- If a robot's lower arm swings too far back, two of these catch it together, at different places.
- When they start to touch, the metal faces behind and in front of each are 30 mm apart.
- Each seat is a flat iron face with one M6 thread, 15 mm deep, at the pad's centre. The one on the robot's column is 56 x 83 mm. The one on the arm is 58 x 49 mm, and along the 49 mm its thread stands 21 mm from the outer edge, which is rounded.
- What lands on it is flat iron or steel. It meets the arm's pad squarely. On the column's pad it leans by 4°, so that one edge touches first, and to one side it reaches only 19 mm past the thread.
- Energy: the payload at full speed brings 0.6 kJ, shared by both. The pad should take as much of that as it can and spring back.
- No metal in the pad may be struck.
- Oil mist, damp, 0 to 40 °C. It is replaced on site after a hard crash.
- 800 a year; no budget for a mould.

Springing back after a blow, in damp and oil, suits a tough polyurethane: TPU of 95 Shore A. Bar of this material can be sawn and drilled, so no mould is needed.

The gap sets the thickness at 30 mm. The face is 50 x 46 mm, inside the column's seat. On the arm the 46 mm lie along the seat's 49, and pass the end of the flat by 2 mm at the rounded edge, where adhesive fills the gap. Squeezed by somewhat over a third, about 11 mm, I expect the arm's pad to hold nearly 0.3 kJ. The column's pad is met at a slant, and over 42 of its 46 mm: at the same swing it gives about 9 mm on average and holds about 0.2 kJ. Two hold just under 0.5 kJ, about a fifth short of the payload's 0.6; a test must settle it.

One M6 screw in the middle holds the pad, together with adhesive over the whole back, which also stops it turning. The counterbore is 12 mm across and 24 mm deep. It leaves 6 mm of TPU under a button head, whose top then lies more than 20 mm below the surface. The pad gives far less than that, so the arm never meets the screw.

The part in CadQuery (millimetres):

```python
"""Stop pad."""

import cadquery as cq

CLEAR = {3: 3.4, 4: 4.5, 5: 5.5, 6: 6.6, 8: 9, 10: 11, 12: 13.5, 16: 17.5, 20: 22}

STOP_PAD_L = 50
STOP_PAD_W = 46
STOP_PAD_T = 30

result = (
    cq.Workplane("XY")
    .box(STOP_PAD_L, STOP_PAD_W, STOP_PAD_T, centered=(True, True, False))
    .faces(">Z")
    .workplane()
    .cboreHole(CLEAR[6], 12, STOP_PAD_T - min(0.3 * STOP_PAD_T, 6))
)
```
